A body-worn arm support needs a flexible panel across the small of the back, to join its cloth hip belt to three rigid plates that are stitched on behind; 200 are needed a year. Measured from the middle of the belt, the belt's edges are 41 mm up and down, the plates reach 113 mm to each side and 52.3 mm up and down, and four metal clamps, each 9 mm high and 7 mm long, reach into the panel's thickness 70 mm to each side and 46.75 mm up and down, with screws that are turned from the wearer's side. The back is flat for 103.5 mm each way and then curves forward at a radius of about 92 mm, and the panel may have to pass on the whole 100 N from both struts, in sweat and rain.

The panel has to bend round the back and still hold stitches, so it is a 2 mm fabric laminate. It is laser-cut flat, which places the four openings accurately without a die.

The blank is 289 × 112 mm. That height leaves 3.7 mm beyond the plates' edges. Its length carries it about 31 mm past the plates on each side, on to the curve, where it can be stitched to the belt. The corners have a 17 mm radius.

Each clamp gets a 10 × 8 mm window, 0.5 mm clear along every side. The windows start 41.75 mm from the middle, just outside the belt's edge, so the belt doesn't cover the screws. Their corners are rounded to 1.5 mm, which leaves only 0.09 mm at the clamps' square corners; the cloth may touch there, and gives way. The 100 N is small for the stitching of three plates.

The model, in build123d:

```python
"""Lumbar panel. From the middle of its rear face, x is up, y is to the side and z is forward, toward the wearer."""

from collections import namedtuple
from math import radians
from build123d import *

BELT_SIDE = 196
BACK_HALF = 103.5
LUMBAR_HEIGHT, LUMBAR_T, LUMBAR_BEND, LUMBAR_END = 112, 2, 14, 18
RAIL_PITCH = 93.5
WIDTH_SCREW_X = 70
CLAMP_D = 9
CLAMP_LENGTH = 7
Bend = namedtuple("Bend", "y angle radius skew", defaults=[0])
Cloth = namedtuple("Cloth", "blank t bends base", defaults=[(), 0])


def k_factor(radius, t):
    return 0.38 if radius <= t else 0.43 if radius <= 3 * t else 0.5


def allowance(angle, radius, t):
    return radians(abs(angle)) * (radius + k_factor(radius, t) * t)


def laid_out(t, *steps, start=0):
    """The bends, and the end of the blank, for a run of flat lengths and (angle, radius) pairs."""
    y, bends = start, []
    for step in steps:
        length = allowance(*step, t) if isinstance(step, tuple) else step
        if isinstance(step, tuple):
            bends.append(Bend(y + length / 2, *step))
        y += length
    return bends, y


def both_ways(bends):
    return [bend._replace(y=-bend.y) for bend in reversed(bends)] + bends


def bend_line(bend, t, share):
    """The line across the flat blank, a share of the way through a bend."""
    return Location((0, bend.y, 0), (0, 0, bend.skew)) * Pos(0, (share - 0.5) * allowance(bend.angle, bend.radius, t))


def curled(bend, t, share):
    """How the blank at that line moves as the bend is made."""
    pivot = t + bend.radius if bend.angle > 0 else -bend.radius
    return bend_line(bend, t, 0) * Pos(0, 0, pivot) * Rot(bend.angle * share, 0, 0) * Pos(0, 0, -pivot) * bend_line(bend, t, share).inverse()


def flat_places(cloth):
    """The place of each flat between the bends, with the base flat lying still."""
    places = [Location()]
    for bend in cloth.bends:
        places.append(places[-1] * curled(bend, cloth.t, 1))
    back = places[sum(bend.y < cloth.base for bend in cloth.bends)].inverse()
    return [back * place for place in places]


def bend_solids(cloth, bend):
    """The cloth within one bend: revolved where its width is even, lofted where it changes."""
    shares, face, rows = [k / 8 for k in range(9)], cloth.blank.face(), []
    for share in shares:
        line = bend_line(bend, cloth.t, share)
        cuts = sorted(face.intersect(line * Edge.make_line((-999, 0), (999, 0))).edges(), key=lambda edge: edge.center().X)
        rows.append([sorted((line.inverse() * cut @ k).X for k in (0, 1)) for cut in cuts])
    for spans in zip(*rows):
        sections = [curled(bend, cloth.t, share) * bend_line(bend, cloth.t, share) * Wire.make_polygon([(a, 0, 0), (b, 0, 0), (b, 0, cloth.t), (a, 0, cloth.t)]) for share, (a, b) in zip(shares, spans)]
        if all(abs(a - spans[0][0]) + abs(b - spans[0][1]) < 1e-4 for a, b in spans):
            axis = Axis((0, 0, cloth.t + bend.radius if bend.angle > 0 else -bend.radius), (1 if bend.angle > 0 else -1, 0, 0))
            yield Solid.revolve(Face(sections[0]), abs(bend.angle), axis.located(bend_line(bend, cloth.t, 0)))
        else:
            yield Solid.make_loft(sections)


def lumbar_panel_cloth():
    bends, end = laid_out(LUMBAR_T, BACK_HALF, (LUMBAR_BEND, BELT_SIDE - BACK_HALF), LUMBAR_END)
    with BuildSketch() as blank:
        RectangleRounded(LUMBAR_HEIGHT, 2 * end, LUMBAR_END - 1)
        with GridLocations(RAIL_PITCH, 2 * WIDTH_SCREW_X, 2, 2):
            RectangleRounded(CLAMP_D + 1, CLAMP_LENGTH + 1, 1.5, mode=Mode.SUBTRACT)  # for the four clamps
    return Cloth(blank.sketch, LUMBAR_T, both_ways(bends))


cloth = lumbar_panel_cloth()

places, rest, solids = flat_places(cloth), cloth.blank.faces(), []
for bend, place in zip(cloth.bends, places):
    before, after = (Plane(bend_line(bend, cloth.t, share) * Rot(-90, 0, 0)) for share in (0, 1))
    solids += [place * Solid.extrude(face, (0, 0, cloth.t)) for face in split(rest, before, Keep.BOTTOM).faces()]
    solids += [place * solid for solid in bend_solids(cloth, bend)]
    rest = split(rest, after, Keep.TOP).faces()
solids += [places[-1] * Solid.extrude(face, (0, 0, cloth.t)) for face in rest]
with BuildPart() as piece:
    add(solids[0].fuse(*solids[1:], tol=1e-4) if cloth.bends else solids[0])

result = piece.part
```
